Each of a glass lifter's two folding stabilizer legs is kept from swinging by a loose pin, pulled and dropped by a gloved hand. 300 a year, outdoors.

- The leg's root is 60 mm square and turns about an upright axis between two horizontal lugs.
- The lugs are 10 mm thick and 62 mm apart, with 12.3 mm holes for the pin.
- The pin stands beside the leg and touches its flank 39 mm from the pivot axis.
- The leg's roller is 852 mm from that axis. Rolling over rubble drags it sideways with about 0.5 kN.
- The machine's width limit is 19 mm outside the pin's axis.
- Nothing may hang below the lower lug.

The short lever makes this small pin work hard: 0.5 kN × 852 / 39 is about 11 kN on its flank. Spread over the 60 mm leg and carried at the lugs' middles, that bends the pin with about 0.11 kN m. A 12 mm pin then sees roughly 670 MPa. S355 would stay bent, so it is 42CrMo4. In bar thick enough for the 26 mm head, that yields near 750 MPa when quenched and tempered, which leaves about 12% in hand.

It is turned from bar in one piece and zinc plated. The shank is 82 mm long and ends flush with the lower lug's underside. Its last 2 mm narrow by 1.5 mm in radius to find the second hole.

The head is 26 mm across and 22 mm high, enough for a glove. Its 13 mm radius stays inside the width limit. It rests on the upper lug, and its weight keeps the pin in.

The model, in build123d:

```python
"""Leg lock."""

import math
from typing import NamedTuple
from build123d import *

LOCK_D = 12
LEG = 60
LEG_LUG_T = 10
LEG_GRIP = LEG + 2 + 2 * LEG_LUG_T


class Lobe(NamedTuple):
    """A circle that an outline wraps round."""
    x: float
    y: float
    r: float


def polar(r, degrees):
    return r * math.cos(math.radians(degrees)), r * math.sin(math.radians(degrees))


def heading(a, b):
    return math.degrees(math.atan2(b[1] - a[1], b[0] - a[0]))


def shifted(a, b):
    return a[0] + b[0], a[1] + b[1]


def outline(*points):
    """A face through sharp corners (x, y), rounded corners (x, y, r) and lobes."""
    if sum(a[0] * b[1] - b[0] * a[1] for a, b in zip(points, points[1:] + points[:1])) < 0:
        points = points[::-1]
    runs = []
    for a, b in zip(points, points[1:] + points[:1]):
        ra, rb = (c.r if isinstance(c, Lobe) else 0 for c in (a, b))
        angle = heading(a, b) + math.degrees(math.asin((ra - rb) / math.dist(a[:2], b[:2])))
        runs.append([Vector(*shifted(a, polar(ra, angle - 90))), Vector(*shifted(b, polar(rb, angle - 90))), Vector(*polar(1, angle))])
    for k, c in enumerate(points):
        if len(c) == 3 and not isinstance(c, Lobe):
            setback = c[2] * math.tan(math.radians(runs[k - 1][2].get_angle(runs[k][2])) / 2)
            runs[k - 1][1] -= runs[k - 1][2] * setback
            runs[k][0] += runs[k][2] * setback
    edges = []
    for k, (start, end, _) in enumerate(runs):
        if (start - runs[k - 1][1]).length > 1e-6:
            edges.append(Edge.make_tangent_arc(runs[k - 1][1], runs[k - 1][2], start))
        edges.append(Edge.make_line(start, end))
    return Face(Wire(edges))


def spin(*profile, axis=Plane.XY, mode=Mode.ADD):
    """Revolves (radius, length) corners about the normal of a plane."""
    revolve(axis.location * Plane.XZ.location * outline(*profile), Axis(axis.origin, axis.z_dir), mode=mode)


d = LOCK_D
length = LEG_GRIP
lead = (1.5, 2)

r = d / 2
with BuildPart() as part:
    spin((0, 22), (r + 5, 22), (r + 7, 20), (r + 7, 0), (r, 0), (r, lead[1] - length), (r - lead[0], -length), (0, -length))

result = part.part
```
